A toy horse that a child can also stand upright on its hind legs, leaning on its tail, needs a left rear hoof, on which up to half of its 270 g then rests. Taking the fetlock axis at the leg's inner face as datum, the floor lies 20.8 mm below; the lower leg's 13.5 mm eye starts 6.2 mm outward, has stop faces at 55 and 160 degrees (from rearward toward up), and must swing so that the hoof goes 105 degrees back and 6 forward of straight. A 4.6 mm pin, capped at 11.4 mm and ending in a 5.9 mm staked head with lugs, must lock to the hoof and hold it by friction, even after a 67 N sideways pull at the sole; the yearly need is 150,000, for use on indoor floors and shelves.

Standing on two legs, with the tail as a prop only behind them, asks for a long, flat footprint against tipping forward, so the sole is about 23 mm long and 21 mm wide. It is hollowed in the middle, which leaves a rim roughly 3 mm wide to stand on: a moulded rim stays flatter than a thick solid sole, which would sink as it cools. The hollow narrows as it rises 15 mm into the hoof, and one slide, drawn 16 degrees forward of plumb, forms it together with the sole.

Injection-moulded PVC grips a smooth shelf and stands knocks. The eye is 7 mm thick and has a 0.2 mm brake ring on its outer face. Inside, a notched step takes the pin's head and lugs. Under the pull at the toe of the sole, 30.6 mm from the datum, that step carries 67 x 30.6 / 6.65 + 67 = 375 N. Under a 5.9 mm head that is about 35 MPa, while PVC soft enough to grip tears at 10 to 25 MPa. The recess is therefore made for a 9 mm head, which brings the step to about 8 MPa and leaves a 2 mm wall of the eye round it. The pin's designer is asked for that 9 mm head at the rear fetlocks, as high as the 5.9 mm one, and for the 5.5 mm of extra stem that it is staked from. This must be settled before the mould is made: with the 5.9 mm head the step is still too weak, even in the wider recess. The pull has to be tested in a grade soft enough to grip. Stop faces at -50 and 166 degrees give the swing asked for. Heel grooves and an engraved ring are decoration.

The part in FreeCAD (millimetres):

```python
"""Rear hoof left, drawn lying on its side: x toward the tail, y up, z outward. The origin is on the fetlock axis at the leg's inner face."""

import math
import FreeCAD as App
import Part
from FreeCAD import Vector

LEFT, RIGHT = 1, -1
DRAFT = 1
PLAY = 0.2  # between faces that pass each other
FIT = 0.15  # by which a hole is larger than its pin
LEAD = 0.3  # lead-in chamfers
LINE_W = 0.9
LINE_DEEP = 0.6
HIP = (62, 112.5)
HAUNCH_L = 59.5
HIND_CANNON_L = 38.5
HAUNCH_POSE = {LEFT: -24, RIGHT: -19.5}
LEFT_HIND_CANNON_POSE = 14


def polar(radius, angle, about=(0, 0)):
    return about[0] + radius * math.cos(math.radians(angle)), about[1] + radius * math.sin(math.radians(angle))


def below(pivot, length, pose):
    """The lower pivot of a hanging link."""
    return polar(length, 270 - pose, pivot)


HOCK = {side: below(HIP, HAUNCH_L, pose) for side, pose in HAUNCH_POSE.items()}
REAR_HOOF_H = below(HOCK[LEFT], HIND_CANNON_L, LEFT_HIND_CANNON_POSE)[1]
SMALL_STEM = (4.6, 9, 1.7)  # (stem under the cap, staked head, its height); the head is wide to spare the soft PVC step
LUG_W, LUG_H = 1, 0.8
BRAKE_W = 1.7
LAP = 6
EYE_TOP = 11.4
EYE_D = 13.5
EYE_GAP = 0.45
HOOF_FACE = -1
EYE_ROOT_R, HEAD_LEDGE = 0.7, 2.6  # the radius where an eye leaves its link; the step on which a small pin's head bears
REAR_PIN_TURN = 20
REAR_HOOF_TOP = (-50, 166)
REAR_HOOF_ROWS = [(-9.5, 3.5, 4.5, 3.5, 5.6, 2.6, 0), (-13, -1.5, 5.8, -1.5, 7.4, 2.8, 0), (-17.3, -8, 5.7, -8, 8.9, 2.8, 0),
                  (-21.2, -14, 3.8, -14, 10, 3, 0), (-22.8, -18.5, 2, -18.5, 10.6, 3, 0), (-22.3, -21.5, 0.3, -21.5, 10.2, 3, 0)]
REAR_SOLE = [(-11, 0, 6, 17.5, 14.5), (-6.8, 10.5, 6, 14.5, 10.5), (-10, 15, 6, 3, 7.5)]
HEEL_GROOVES = [-11.5, -15.5]
HOOF_RING, HOOF_ARC = (-13.8, -14.5, 5.2), (4.2, -40, 65)  # x, y, diameter; radius and ends of the line behind it
HOOF_NOTCH = [(-13.5, 1.8), (-10.8, -1.3), (-8.3, -4.3)]  # between a rear hoof's wall and the tongue before its fetlock


def totals(gaps):
    """The running totals of some gaps, from 0."""
    knots = [0]
    for gap in gaps:
        knots.append(knots[-1] + gap)
    return knots


def spline(knots, values):
    """A cubic spline as a function; each end is straight."""
    gaps = [b - a for a, b in zip(knots, knots[1:])]
    rates = [(b - a) / g for a, b, g in zip(values, values[1:], gaps)]
    rows = [(0, 1, 0, 0)]
    rows += [(g, 2 * (g + h), h, 6 * (q - p)) for g, h, p, q in zip(gaps, gaps[1:], rates, rates[1:])]
    rows += [(0, 1, 0, 0)]
    swept = [(0, 0)]
    for before, own, after, load in rows:
        pivot = own - before * swept[-1][0]
        swept.append((after / pivot, (load - before * swept[-1][1]) / pivot))
    bends = [0]
    for after, load in swept[:0:-1]:
        bends = [load - after * bends[0], *bends]

    def value(t):
        i = min(max(sum(knot <= t for knot in knots) - 1, 0), len(gaps) - 1)
        u = (t - knots[i]) / gaps[i]
        v = 1 - u
        return v * values[i] + u * values[i + 1] + ((v**3 - v) * bends[i] + (u**3 - u) * bends[i + 1]) * gaps[i] ** 2 / 6

    return value


def flowing(points, steps=12):
    """Points at even steps on a smooth line through the given ones."""
    knots = totals(math.dist(a, b) for a, b in zip(points, points[1:]))
    x, y = (spline(knots, values) for values in zip(*points))
    return [(x(t), y(t)) for t in (knots[-1] * k / steps for k in range(steps + 1))]


def nearest(line, x, y):
    """How far a point is from a line of points, and how far along it (0 to 1)."""
    best = (math.inf, 0)
    for k, ((ax, ay), (bx, by)) in enumerate(zip(line, line[1:])):
        dx, dy = bx - ax, by - ay
        u = min(max(((x - ax) * dx + (y - ay) * dy) / (dx * dx + dy * dy), 0), 1)
        best = min(best, (math.hypot(x - ax - u * dx, y - ay - u * dy), (k + u) / (len(line) - 1)))
    return best


def within(line, margin, lift):
    xs, ys = zip(*line)
    x0, x1, y0, y1 = min(xs) - margin, max(xs) + margin, min(ys) - margin, max(ys) + margin
    return lambda x, y: lift(x, y) if x0 < x < x1 and y0 < y < y1 else 0


def ridge(width, height, *path, ends=(0.25, 0.25)):
    """Relief: a round ridge along a path, or a furrow if its height is negative. It runs out over these shares of its length."""
    line = flowing(path)

    def lift(x, y):
        off, along = nearest(line, x, y)
        run = min(1, (along + 0.02) / (ends[0] + 0.02), (1.02 - along) / (ends[1] + 0.02))
        return height * run * (2 - run) * max(0, 1 - (2 * off / width) ** 2) ** 2

    return within(line, width / 2, lift)


def sections(rows, step, count, relief=(), inset=0):
    """The points of a skin, section by section. See skin()."""
    knots = totals(math.hypot((math.dist(p[:2], q[:2]) + math.dist(p[2:4], q[2:4])) / 2, (q[4] - p[4]) / 2) for p, q in zip(rows, rows[1:]))
    columns = zip(*(((ax + bx) / 2, (ay + by) / 2, n, lean, (bx - ax) / 2, (by - ay) / 2, high) for ax, ay, bx, by, high, n, lean in rows))
    curves = [spline(knots, column) for column in columns]
    total = round(knots[-1] / step)
    past = count // 2
    turns = [math.pi * (k + 0.5) / count for k in range(-past, count + past)]

    def point(row, turn):
        x, y, n, lean, dx, dy, high = row
        s = -math.cos(turn)
        return x + dx * s, y + dy * s, math.copysign(high * math.sqrt(1 - abs(s) ** n) * (1 + lean * s), math.sin(turn))

    out = []
    for i in range(total + 1):
        t = knots[-1] * i / total
        row, ahead = ([c(u) for c in curves] for u in (t, t + 0.01))
        ring = []
        for turn in turns:
            p = point(row, turn)
            (ux, uy, uz), (vx, vy, vz) = ([b - a for a, b in zip(*pair)] for pair in ((p, point(ahead, turn)), (point(row, turn - 0.01), point(row, turn + 0.01))))
            normal = (uy * vz - uz * vy, uz * vx - ux * vz, ux * vy - uy * vx)
            lift = (sum(form(*p[:2]) for form in relief) - inset) / math.hypot(*normal)
            ring.append(tuple(a + lift * b for a, b in zip(p, normal)))
        out.append(ring)
    return out


def skin(rows, step=2.5, count=24, relief=(), inset=0, at=0):
    """A smooth face through rows (ax, ay, bx, by, high, n, lean): each is a rib from a to b across the side outline, b to the left of the run.
    high: how far it stands out of its plane z = at; n: 2 an ellipse, 6 nearly square; lean: fuller toward b.
    relief lifts both sides; inset sinks all of it. step and count say how fine it is. A narrow gap is left along the lower side."""
    surface = Part.BSplineSurface()
    surface.interpolate([[Vector(x, y, z + at) for x, y, z in ring] for ring in sections(rows, step, count, relief, inset)])
    return surface.toShape()


def filled(face):
    """The solid inside a skin whose first and last sections are flat."""
    def opening(edge):
        return edge.Vertexes[0].Point.distanceToPoint(edge.Vertexes[-1].Point)

    start, end, rail, other_rail = sorted(face.Edges, key=opening)
    faces = [face, Part.makeRuledSurface(rail, other_rail)]
    for edge in (start, end):
        line = Part.makeLine(edge.Vertexes[0].Point, edge.Vertexes[-1].Point)
        faces.append(Part.Face(Part.Wire([edge, line])))
    body = Part.makeCompound(faces)
    body.sewShape()
    return Part.Solid(body)


def funnel(d, start, end, flare=DRAFT):
    """A round feature of diameter d at its start, which widens toward its end."""
    height = abs(end - start)
    return Part.makeCone(d / 2, d / 2 + height * math.tan(math.radians(flare)), height, Vector(0, 0, start), Vector(0, 0, end - start))


def tube(d, wall, height, at):
    outer = Part.makeCylinder(d / 2, height, at)
    return outer.cut(Part.makeCylinder(d / 2 - wall, height, at))


def stroke(path, z, width=LINE_W):
    """The face of an engraved line along a smooth path."""
    line = [Vector(x, y, z) for x, y in flowing(path, 2 * len(path))]
    aside = [(line[min(k + 1, len(line) - 1)] - line[max(k - 1, 0)]).normalize().cross(Vector(0, 0, width / 2)) for k in range(len(line))]
    one = [p + n for p, n in zip(line, aside)]
    other = [p - n for p, n in zip(line, aside)]
    edges = [Part.makeLine(one[0], other[0]), Part.makeLine(one[-1], other[-1])]
    for k in range(0, len(line) - 1, 2):
        edges.append(Part.Arc(*one[k:k + 3]).toShape())
        edges.append(Part.Arc(*other[k:k + 3]).toShape())
    return Part.Face(Part.Wire(Part.sortEdges(edges)[0]))


def engrave(piece, lines, floor):
    """Sinks upright bars into the piece, down to a second skin."""
    for line in lines:
        parts = line.generalFuse([floor])[0].Solids
        piece = piece.cut(max(parts, key=lambda part: part.CenterOfMass.z))
    return piece


def pocket(d, floor, mouth):
    """The room for the other link's eye, rounded where this link's eye leaves it."""
    room = funnel(d, floor, mouth)
    return room.makeFillet(EYE_ROOT_R, [e for e in room.Edges if abs(e.CenterOfMass.z - floor) < 0.01])


def brake_ring(d, face):
    """The low ring on which a leg's pivot bears and rubs."""
    return tube(d, BRAKE_W, PLAY, Vector(0, 0, face))


def stem_r(stem, depth):
    """A pin's radius that far under its cap."""
    return stem[0] / 2 - depth * math.tan(math.radians(DRAFT / 2))


def pin_hole(stem, cap, mouth, end):
    """A hole that narrows as the pin does whose cap lies at that height. It has a lead-in."""
    wide, narrow = (stem_r(stem, cap - z) + FIT / 2 for z in (mouth - LEAD, end))
    return [Part.makeCone(narrow, wide, mouth - LEAD - end, Vector(0, 0, end)),
            Part.makeCone(wide, wide + LEAD + PLAY, LEAD + PLAY, Vector(0, 0, mouth - LEAD))]


def lugs(stem, face, turn=0):
    """The four lugs of a staked head; on a core, the notches that they flow into."""
    length = stem[1] - 2 * LEAD
    bar = Part.makeBox(length, LUG_W, LUG_H, Vector(-length / 2, -LUG_W / 2, face))
    return [bar.rotated(Vector(0, 0, 0), Vector(0, 0, 1), way) for way in (turn, turn + 90)]


def shoulders(start, end, parting):
    """Cuts a link back between two directions from a pivot; the faces have draft both ways from the parting."""
    def fan(z):
        apex = polar(-abs(z - parting) * math.tan(math.radians(DRAFT)) / math.sin(math.radians(end - start) / 2), (start + end) / 2)
        points = [Vector(*p, z) for p in [apex, *(polar(18, start + (end - start) * k / 4, apex) for k in range(5))]]
        return Part.makePolygon(points + points[:1])

    return Part.makeLoft([fan(parting + rising) for rising in (-15, 0, 15)], True, True)


def inner_eye(piece, stops, face=0):
    """The eye in which a small pin is staked."""
    piece = piece.cut(shoulders(*stops, LAP))
    piece = piece.cut(pocket(EYE_D + 2 * EYE_GAP, LAP, LAP + 14))
    piece = piece.fuse(funnel(EYE_D, LAP, face, -DRAFT))
    piece = piece.cut(funnel(EYE_D + 0.4, face, -8, 15))
    piece = piece.fuse(brake_ring(EYE_D - PLAY, LAP)).removeSplitter()
    for hole in pin_hole(SMALL_STEM, EYE_TOP, LAP, HEAD_LEDGE):
        piece = piece.cut(hole)
    return piece


def inner_eye_core(turn):
    """The recess for a small pin's head, with the notches that key it."""
    return [funnel(SMALL_STEM[1] + FIT / 2, HEAD_LEDGE, HOOF_FACE - 0.5), *lugs(SMALL_STEM, HEAD_LEDGE, turn)]


def under_sole(height):
    """The slide that forms a flat sole from below."""
    return Part.makeBox(80, 20, 28, Vector(-50, -height - 20, LAP - 14))


def rounded(x, y, z, length, width):
    """A level rounded rectangle."""
    radius = min(length, width) / 3
    arcs = []
    for way, i, k in ((0, 1, 1), (90, -1, 1), (180, -1, -1), (270, 1, -1)):
        corner = (x + i * (length / 2 - radius), z + k * (width / 2 - radius))
        ends = [polar(radius, way + turn, corner) for turn in (0, 45, 90)]
        arcs.append([Vector(px, y, pz) for px, pz in ends])
    edges = []
    for arc, following in zip(arcs, arcs[1:] + arcs[:1]):
        edges += [Part.Arc(*arc).toShape(), Part.makeLine(arc[2], following[0])]
    return Part.Wire(edges)


def rear_sole():
    hollow = Part.makeLoft([rounded(x, up - REAR_HOOF_H, z, length, width) for x, up, z, length, width in REAR_SOLE], True, True)
    return [hollow, under_sole(REAR_HOOF_H)]


def rear_hoof():
    """The outside of the hoof, whose sole is still to be cut."""
    x, y, d = HOOF_RING
    both = [ridge(2.2, -0.8, (-13.5, 0.3), (-9, -4.5), (-3, -8), (7, -9), ends=(0, 0)), ridge(1.4, -0.35, (-25, -18.8), (3, -18.8), ends=(0, 0)),
            ridge(3, -1, *HOOF_NOTCH, ends=(0, 0.7)), *(ridge(2.6, -0.9, (-6, level), (6, level - 0.7), ends=(0.3, 0)) for level in HEEL_GROOVES)]
    slot_l = d - 3 * LINE_W
    radius, start, end = HOOF_ARC
    arc = stroke([polar(radius, way, (x, y)) for way in (start, (start + end) / 2, end)], LAP)
    screw_head = [tube(d, LINE_W, 40, Vector(x, y, LAP)),
                  Part.makeBox(LINE_W, slot_l, 40, Vector(x - LINE_W / 2, y - slot_l / 2, LAP)),
                  arc.extrude(Vector(0, 0, 40))]
    piece = filled(skin(REAR_HOOF_ROWS, 0.5, 36, both, at=LAP))
    piece = engrave(piece, screw_head, skin(REAR_HOOF_ROWS, 2, 20, inset=LINE_DEEP, at=LAP))
    return inner_eye(piece, REAR_HOOF_TOP, HOOF_FACE)


result = rear_hoof()
for tool in inner_eye_core(REAR_PIN_TURN) + rear_sole():
    result = result.cut(tool)
result = result.removeSplitter()
Part.show(result)
```
